- Adds cooling surface along the right edge of a satellite's top wall. It should shed 4 W into dark space with the wall at 20 °C.
- Two of the wall's own M4 screws, 160 mm apart in a line along the edge, can hold it. Their button heads are 7.6 mm across.
- Measured from that line, the wall ends 19 mm outward, and an insulating blanket begins 14 mm inward.
- An open solar wing, at up to 70 °C, stands out sideways 86 mm ahead of the first screw, its top edge about level with the wall.
- Launch vibration of 0.04 g²/Hz, then vacuum and sunlight.
- 30 a year.

With no air, only surface that sees space helps, and a white surface at 20 °C sheds about 376 W/m². Four watts need 0.011 m². An upright flange radiates from both faces: 342 mm long and 30 mm high, it has 0.0205 m², or 7.7 W if both saw only space. But about half of what the inner face sees is the wall and the blanket, which leaves about 5.8 W, and the warm wing fills about a sixth of the outer face's view and gives back some 1.0 W. That leaves about 4.8 W. A flange that sloped down to 12 mm at one end would shed about 3.3 W at best and miss the 4 W.

From the screws alone, heat would have to run up to 152 mm along the fin. So the foot is bedded in heat-conducting silicone of low outgassing, which takes heat from the wall along the whole length. The 4 W must still be tested.

The foot is 27 mm wide. It ends 5 mm short of the blanket and 1 mm inside the wall's edge, and lies flat on the wall to draw heat from it. Two 4.5 mm holes take the wall's screws, 16.5 mm from the flange, so a driver reaches them. The flange is 30 mm high from end to end.

It's cut from 1.5 mm 5052 sheet and bent once, with an inside radius equal to the thickness, then painted white.

The part in OpenSCAD (millimetres):

```openscad
// Radiator fin. White fin under two screws of the top wall's right edge, bedded in heat-conducting silicone; x = 0 on the screws' line.

$fn = 96;

CLEAR_4 = 4.5;
TOP_STATIONS = [-252, -92, 92, 252];
FIN_T = 1.5;
FIN_FOOT = [-9, 18];
FIN_FROM = -282;
FIN_TO = 60;
FIN_HIGH = 30;
eps = 0.01;

inside = FIN_FOOT[0];
outside = FIN_FOOT[1];

function arc(centre, r, from, to, steps = $fn / 4) =
    [for (i = [0:steps]) let (a = from + (to - from) * i / steps) centre + r * [cos(a), sin(a)]];

// L section; both arcs of the bend share one centre
module section() {
    bend = [outside - 2 * FIN_T, 2 * FIN_T];
    polygon(concat(
        [[inside, 0]],
        arc(bend, 2 * FIN_T, -90, 0),
        [[outside, FIN_HIGH], [outside - FIN_T, FIN_HIGH]],
        arc(bend, FIN_T, 0, -90),
        [[inside, FIN_T]]
    ));
}

// Holes down from points on an upward face
module drill(spots, d, depth) {
    for (spot = spots)
        translate(spot - [0, 0, depth + eps])
            cylinder(d = d, h = depth + 2 * eps);
}

difference() {
    translate([0, FIN_TO, 0])
        rotate([90, 0, 0])
            linear_extrude(FIN_TO - FIN_FROM)
                section();
    drill([for (i = [0:1]) [0, TOP_STATIONS[i], FIN_T]], CLEAR_4, FIN_T);
}
```
